Design the cross member at the top of a lifting frame. It joins two upright legs and carries the crane's whole pull of 4.9 kN.

Take heights from the frame's tilt axis and widths from its middle. The legs' inner faces stand 304 mm either side and are 80 mm deep. A control box ends below at 768 mm, and a sliding tube passes above at 887 mm.

Two 6 mm plates, 51 mm apart at the middle, will straddle the member and be welded to it. They bring in the pull, which can act up to 212 mm behind the member's centre and so twists it with 1.0 kN m. The frame works outdoors and is welded, then coated. Quantity: 150 a year.

The pull both bends and twists this member, so a closed section is right. I take rectangular S355 tube, 100 mm high, 70 mm deep and 3 mm thick, sawn square to 608 mm.

As a beam resting on the legs it sees 4.9 kN × 0.608 m / 4 = 745 N m. With a section modulus of about 27 cm³ that is 28 MPa. Half the twist goes to each leg and adds about 13 MPa of shear. Both are low for S355.

The depth of 70 mm keeps each end within the leg's 80 mm face, so it can be welded all round. The height fits between control box and sliding tube.

Once both ends are welded shut, hot air would be trapped inside. One 6 mm hole in the lower wall lets it out, and there it faces away from the rain.

The model, in CadQuery:

```python
"""Crosshead. x across, y back, z up. Origin in the middle of the tube, which sits 820 mm above the tilt axis and 37 mm in front of it."""

import cadquery as cq

LEG_W = 50
LEG_R = 6
LEG_X = 329
LEG_IN = LEG_X - LEG_W / 2
CROSS_H = 100
CROSS_D = 70
CROSS_WALL = 3
CROSS_Y = -37
CROSS_VENT = 6


def box_tube(width, height, wall, radius, start, end, centre=0):
    """A rectangular tube along x."""
    plane = cq.Workplane("YZ", origin=(start, 0, centre))
    outer = plane.rect(width, height).extrude(end - start).edges("|X").fillet(radius)
    inner = (
        plane.rect(width - 2 * wall, height - 2 * wall)
        .extrude(end - start)
        .edges("|X")
        .fillet(radius - wall)
    )
    return outer.cut(inner)


def rod(d, start, end):
    """A cylinder from one point to another."""
    way = cq.Vector(*end) - cq.Vector(*start)
    return cq.Workplane(cq.Plane(origin=start, normal=way)).circle(d / 2).extrude(way.Length)


tube = box_tube(CROSS_D, CROSS_H, CROSS_WALL, LEG_R, -LEG_IN, LEG_IN)
tube = tube.cut(rod(CROSS_VENT, (0, CROSS_Y / 2, 0), (0, CROSS_Y / 2, -CROSS_H)))

result = tube
```
